This part carries torque from a worm gearbox to the sprocket of a mower's rubber track. The datum is the outer end of the gearbox's hollow output, which is 92 mm long with a 25 mm bore and an 8 mm keyway. Going outwards, a 25 x 52 x 15 ball bearing sits from 54.5 to 69.5 mm, in a housing whose bore is 45 mm up to there. A sprocket hub follows to 112.5 mm, also with a 25 mm bore and an 8 mm keyway. The middle of the sprocket is at 101.5 mm. Gearbox, bearing and hub must stay put endways, and come apart for service. Torque is 66 N m, 132 at peak, and the track pulls sideways with up to 3 kN at 100 rpm. The yearly number is 400.

The bearing's centre is 39.5 mm from the sprocket, so bending there is 3,000 x 0.0395 = 119 N m. On 25 mm that gives 77 MPa, with 43 MPa of torsion at peak; C45 carries both. At peak each key passes 132 / 0.0125 = 10.6 kN. Over 24 mm of straight flank, 3 mm high, this is 147 MPa, so 32 mm keys are long enough.

A 32 mm collar, 54.5 mm long, spaces gearbox and bearing. Both ends are 2 mm shorter than the bores around them, and have M10 threads. A bolt and washer can then clamp each stack against the collar.

The bearing's inner ring turns, so its seat is 25.01 mm for a light press. The rest is 24.97 mm, so that gearbox and hub slide on. The shaft is turned from both ends, its keyseats are milled and it is zinc plated.

The model, in build123d:

```python
"""Drive shaft. z = 0 is the collar's face on the gearbox."""

import math
from build123d import *

def sin(degrees):
    return math.sin(math.radians(degrees))


def cos(degrees):
    return math.cos(math.radians(degrees))


def polar(radius, degrees):
    return radius * cos(degrees), radius * sin(degrees)


JOURNAL_PRESS = 0.01
DRIVE_BEARING = (25, 52, 15)  # 6205
SHAFT_D = 25
SHAFT_PLAY = 0.03
COLLAR_D = 32
END_THREAD_DEPTH = 24
SHAFT_IN, COLLAR_LENGTH, SHAFT_OUT = 90, 54.5, 56  # in the gearbox, between, under bearing and hub
KEY_W = 8
KEYWAY_DEPTH = 4
KEY_LENGTH, KEY_PLACES = 32, (-SHAFT_IN / 2, COLLAR_LENGTH + 36)  # along the shaft from its collar


def wrapped(circles, grow=0):
    """The area inside a band drawn round circles (x, y, r), which are listed anticlockwise."""
    rounds = [(Vector(x, y), r + grow) for x, y, r in circles]
    following = rounds[1:] + rounds[:1]
    normals = [math.degrees(math.atan2((b - a).Y, (b - a).X) - math.acos((r - q) / (b - a).length))
               for (a, r), (b, q) in zip(rounds, following)]
    edges = []
    for (a, r), (b, q), arrive, leave in zip(rounds, following, normals[-1:] + normals[:-1], normals):
        middle = arrive + (leave - arrive) % 360 / 2
        edges.append(Edge.make_three_point_arc(*(a + Vector(polar(r, angle)) for angle in (arrive, middle, leave))))
        edges.append(Edge.make_line(a + Vector(polar(r, leave)), b + Vector(polar(q, leave))))
    return Face(Wire(edges))


def outline(points, radius=0):
    """A closed outline, with all its corners rounded."""
    face = Face(Wire.make_polygon([Vector(p) for p in points]))
    face = face if face.normal_at().Z > 0 else -face
    return face.fillet_2d(radius, face.vertices()) if radius else face


def along_x(section, start, end, mode=Mode.ADD):
    """Extrudes a section drawn in (y, z)."""
    extrude(Plane.YZ.offset(start) * section, end - start, dir=(1, 0, 0), mode=mode)


def spin(profile, mode=Mode.ADD):
    """Revolves an outline of (diameter, z) about z."""
    revolve(Plane.XZ * outline([(d / 2, z) for d, z in profile]), Axis.Z, mode=mode)


def blind(d, depth, face, way):
    """A drilled hole on the z axis, with the drill's point."""
    spin([(0, face), (d, face), (d, face + way * depth), (0, face + way * (depth + 0.3 * d))], Mode.SUBTRACT)


def rims(part, *places):
    """The circular edges at (diameter, z) round the z axis."""
    return [e for e in part.edges().filter_by(GeomType.CIRCLE) for d, z in places
            if abs(2 * e.radius - d) < 0.001 and (e.arc_center - Vector(0, 0, z)).length < 0.001]


def keyseat(length, width, z, floor, mode=Mode.SUBTRACT, height=20):
    """A round-ended seat along z, open towards +x."""
    slot = wrapped([(0, z - (length - width) / 2, width / 2), (0, z + (length - width) / 2, width / 2)])
    along_x(slot, floor, floor + height, mode)


end, slip_d, seat_d = COLLAR_LENGTH + SHAFT_OUT, SHAFT_D - SHAFT_PLAY, SHAFT_D + JOURNAL_PRESS
seat_end = COLLAR_LENGTH + DRIVE_BEARING[2]
with BuildPart() as shaft:
    spin([(0, -SHAFT_IN), (slip_d, -SHAFT_IN), (slip_d, 0), (COLLAR_D, 0), (COLLAR_D, COLLAR_LENGTH), (seat_d, COLLAR_LENGTH),
          (seat_d, seat_end - 2), (slip_d, seat_end), (slip_d, end), (0, end)])
    chamfer(rims(shaft, (slip_d, -SHAFT_IN), (slip_d, end)), 1)
    fillet(rims(shaft, (slip_d, 0), (seat_d, COLLAR_LENGTH)), 0.5)
    blind(10, END_THREAD_DEPTH, -SHAFT_IN, 1)
    blind(10, END_THREAD_DEPTH, end, -1)
    for z in KEY_PLACES:
        keyseat(KEY_LENGTH, KEY_W, z, SHAFT_D / 2 - KEYWAY_DEPTH)

result = shaft.part
```
